- A shield for the back of a knuckle block on a prosthetic hand; it takes the knocks when the hand brushes a table edge.
- The block's back is half a cylinder, 17.5 mm across, with its axis upright. Heights are measured from the block's underside.
- One M2 thread enters the back on its centre line, square to it, at height 11. The wall there is 2.85 thick, and a finger joint turns 0.7 behind it.
- The finger's shoulder comes down to height 17.7 when the finger is straight. Stay below it.
- Worn indoors, next to clothing.
- 100 a year, in black to contrast with polished metal.

At this volume a mould is not worth making, and the part carries almost no load. Black sintered PA12 gives the curved shape directly and is softer than the metal behind it.

The cap is a 15 mm disc, bent to the block's 8.75 mm radius so that it lies flat on the back and cannot rock. It is centred at height 6.8 and ends at 14.3, which leaves 3.4 mm to the finger's shoulder.

The thread at height 11 lies 4.2 mm above the disc's centre. The countersunk head still keeps about 1 mm to the rim.

Thickness follows from the screw. With 2 mm of cap, a countersunk M2 × 5 enters the block by 3 mm. It passes the wall's inner face by 0.15 mm and stops 0.55 mm short of the turning joint. In a cap 0.6 mm thinner, the same screw would touch the joint.

The part in FreeCAD (millimetres):

```python
"""Short knuckle cap."""

import FreeCAD as App
import Part
from FreeCAD import Vector

BLOCK_W = 17.5
BLOCK_BACK_Y = 1
SHORT_CAP = (15, 6.8)
KNUCKLE_CAP_T = 2
KNUCKLE_SCREW_Z = 11
BLOCK_BACK = BLOCK_BACK_Y + BLOCK_W / 2
SUNK_HEADS = {2: (4.48, 1.24, 1.3), 2.5: (5.6, 1.55, 1.5)}
CLEAR = {2: 2.4, 2.5: 2.9, 3: 3.2}
BACKWARD = App.Rotation(Vector(1, 0, 0), -90)


def bore(a, b, d):
    """A straight channel from a to b."""
    along = Vector(b) - Vector(a)
    return Part.makeCylinder(d / 2, along.Length, Vector(a), along)


def sunk_hole(d, length):
    """Clearance hole and countersink, down from z = 0."""
    head = SUNK_HEADS[d][0] / 2
    sink = head - CLEAR[d] / 2
    over = 1  # the countersink runs on above z = 0, clear of the surface
    hole = Part.makeCylinder(CLEAR[d] / 2, length, Vector(0, 0, -length))
    cone = Part.makeCone(CLEAR[d] / 2, head + over, sink + over, Vector(0, 0, -sink))
    return hole.fuse(cone)


KNUCKLE_SCREW = App.Placement(Vector(0, BLOCK_BACK + KNUCKLE_CAP_T, KNUCKLE_SCREW_Z), BACKWARD)


def knuckle_cap(d, z):
    """A round shield that lies on the knuckle block's back."""
    base = Vector(0, BLOCK_BACK_Y, z - d / 2 - 1)
    cap = Part.makeCylinder(BLOCK_W / 2 + KNUCKLE_CAP_T, d + 2, base)
    cap = cap.cut(Part.makeCylinder(BLOCK_W / 2, d + 2, base))
    cap = cap.common(bore((0, BLOCK_BACK_Y + 3, z), (0, 20, z), d))
    screw = sunk_hole(2, KNUCKLE_CAP_T + 1).transformed(KNUCKLE_SCREW.toMatrix())
    return cap.cut(screw).removeSplitter()


result = knuckle_cap(*SHORT_CAP)
Part.show(result)
```
